Cover over a spinning laser scanner on a floor robot. It also feels when furniture presses on it. Heights are from the floor; radii are from the scanner's axis; 0° is ahead.
- Clear the rotor: radius 35.8, top at 90.
- Hide at most 35° of the view at 82 high, least of all ahead.
- Pass through a fixed ring, top at 76.2, at 0, 120 and 240°, near radius 38.5. Its slots can follow this part. At the flange its wall runs from radius 39.7 to 41.3: bear sideways on its outside, and reach the light beams inside it.
- Rest on three springs (4.4 outside, 0.3 wire) at radius 47.3, upper ends at 68.6.
- Move between a collar (bore of radius 42, underside at 70.6) and the ring's flange at 66.3. Sink 2.3 mm or tip.
- After 1 mm, break light beams 59.4 high, at radius 38.4, 1.5° past each angle.
- Take a shelf edge hit by 4.6 kg at 0.3 m/s.
- 100,000 yearly.

View and strength pull against each other in the posts. There are three: 4 mm wide ahead and 7 mm at the rear. Together they hide about 29°, with the narrowest in the direction of travel. PC-ABS takes the knock, and the posts can lean on the ring's slots.

Each post ends in a foot 2 mm thick. Between collar and flange there are 4.3 mm, so 2.3 mm remain as travel. A 3.3 mm peg under each foot centres its spring, and a thin flag reaches down to 60.4 mm, 1 mm above the beam. Because each foot has its own spring and flag, a push on one side of the rim is felt too.

The roof is 2.4 mm thick and ends at 96 mm. A cross is sunk into it, and its underside lies 2.8 mm above the rotor, so 0.5 mm is left when the cap is fully down. The core rises between the posts, and the mould needs no slides.

CAD program (CadQuery, mm):

```python
"""Lidar cap."""

import math
import cadquery as cq


def polar(r, angle, about=(0, 0)):
    return (about[0] + r * math.sin(math.radians(angle)), about[1] - r * math.cos(math.radians(angle)))


def lean(height, angle):
    return height * math.tan(math.radians(angle))


DRAFT, STEEP = 1.0, 0.6  # on short and on tall walls
HEIGHT = 96
CAP_R, CAP_Z = 40, 87
CROSS_L, CROSS_W, CROSS_DEPTH = 38, 4.4, 1.4
POST_ANGLES, POST_W = (0, 120, 240), 4
CAP_SPRINGS = [polar(47.3, a) for a in POST_ANGLES]
FOOT_Z = 68.6
POST_BACK, REAR_POST_W, FOOT_EAR = 37.5, 7, 2.5
POSTS = list(zip(POST_ANGLES, (POST_W, REAR_POST_W, REAR_POST_W)))  # angle, width
FLAGS = [(polar(POST_BACK + 0.9, a + 1.5), a) for a in POST_ANGLES]
FLAG_Z = 60.4


def level(z):
    return cq.Workplane("XY", origin=(0, 0, z))


def turned_place(spot, angle):
    return cq.Location(cq.Vector(spot[0], spot[1], 0), cq.Vector(0, 0, 1), angle)


def cap_envelope():
    return (
        cq.Workplane("XZ")
        .polyline([(0, FOOT_Z - 10), (CAP_R + lean(CAP_Z - FOOT_Z + 10, STEEP), FOOT_Z - 10), (CAP_R, CAP_Z), (0, CAP_Z)])
        .close()
        .revolve(360, (0, 0, 0), (0, 1, 0))
    )


def post_plan(inner, outer, more=0):
    plan = cq.Sketch()
    for angle, wide in POSTS:
        place = turned_place(polar((inner + outer) / 2, angle), angle)
        plan = plan.push([place]).rect(wide + more, outer - inner).reset()
    return plan


def post_ribs(inner, outer, tip, root):
    """Ribs at the posts, with their sizes given at the tip."""
    grown = lean(root - tip, STEEP)
    return (
        level(root)
        .placeSketch(post_plan(inner - grown, outer + grown, 2 * grown))
        .extrude(tip - root, taper=STEEP)
    )


posts = post_ribs(POST_BACK + 0.5, CAP_R + 2, FOOT_Z, CAP_Z).intersect(cap_envelope())

feet = (
    level(FOOT_Z)
    .placeSketch(post_plan(CAP_R, 45, 2 * FOOT_EAR))
    .extrude(2)
    .cut(level(FOOT_Z).circle(41.45).extrude(2))
    .union(level(FOOT_Z).placeSketch(post_plan(POST_BACK + 1.5, 47)).extrude(2))
    .union(level(FOOT_Z).pushPoints(CAP_SPRINGS).circle(6.4 / 2).extrude(2))
)

shoulder, rim = (CAP_R - 2.8, HEIGHT), (CAP_R - 0.1, HEIGHT - 2.6)
inside = (POST_BACK + 0.2, HEIGHT - 2.4)
profile = (
    cq.Sketch()
    .polygon([
        (0, HEIGHT - 2.4),
        inside,
        (POST_BACK + 0.3, CAP_Z),
        (CAP_R, CAP_Z),
        rim,
        shoulder,
        (0, HEIGHT),
        (0, HEIGHT - 2.4),
    ])
    .vertices(cq.selectors.NearestToPointSelector((*shoulder, 0)))
    .fillet(2)
    .reset()
    .vertices(cq.selectors.NearestToPointSelector((*rim, 0)))
    .fillet(2)
    .reset()
    .vertices(cq.selectors.NearestToPointSelector((*inside, 0)))
    .fillet(3.5)
    .reset()
)
cap = cq.Workplane("XZ").placeSketch(profile).revolve(360, (0, 0, 0), (0, 1, 0))

for angle in (45, -45):
    cap = cap.union(level(HEIGHT - 2.4).slot2D(CROSS_L + 3, CROSS_W + 3, angle).extrude(-0.8, taper=20))
for angle in (45, -45):
    cap = cap.cut(level(HEIGHT).slot2D(CROSS_L, CROSS_W, angle).extrude(-CROSS_DEPTH, taper=25))

cap = cap.union(posts)  # flush with the rim
cap = cap.union(post_ribs(POST_BACK, POST_BACK + 1.2, FOOT_Z, HEIGHT - 3))  # their backs

# Feet on the springs, with ears that bear on the ring's wall, and the flags for the light barriers
flags = cq.Sketch().push([turned_place(*flag) for flag in FLAGS]).rect(1.7, 1.7).reset()
cap = (
    cap.union(feet)
    .union(level(FOOT_Z).pushPoints(CAP_SPRINGS).circle(3.3 / 2).extrude(-3, taper=DRAFT))
    .union(level(FOOT_Z).placeSketch(flags).extrude(FLAG_Z - FOOT_Z, taper=DRAFT))
)

result = cap
```
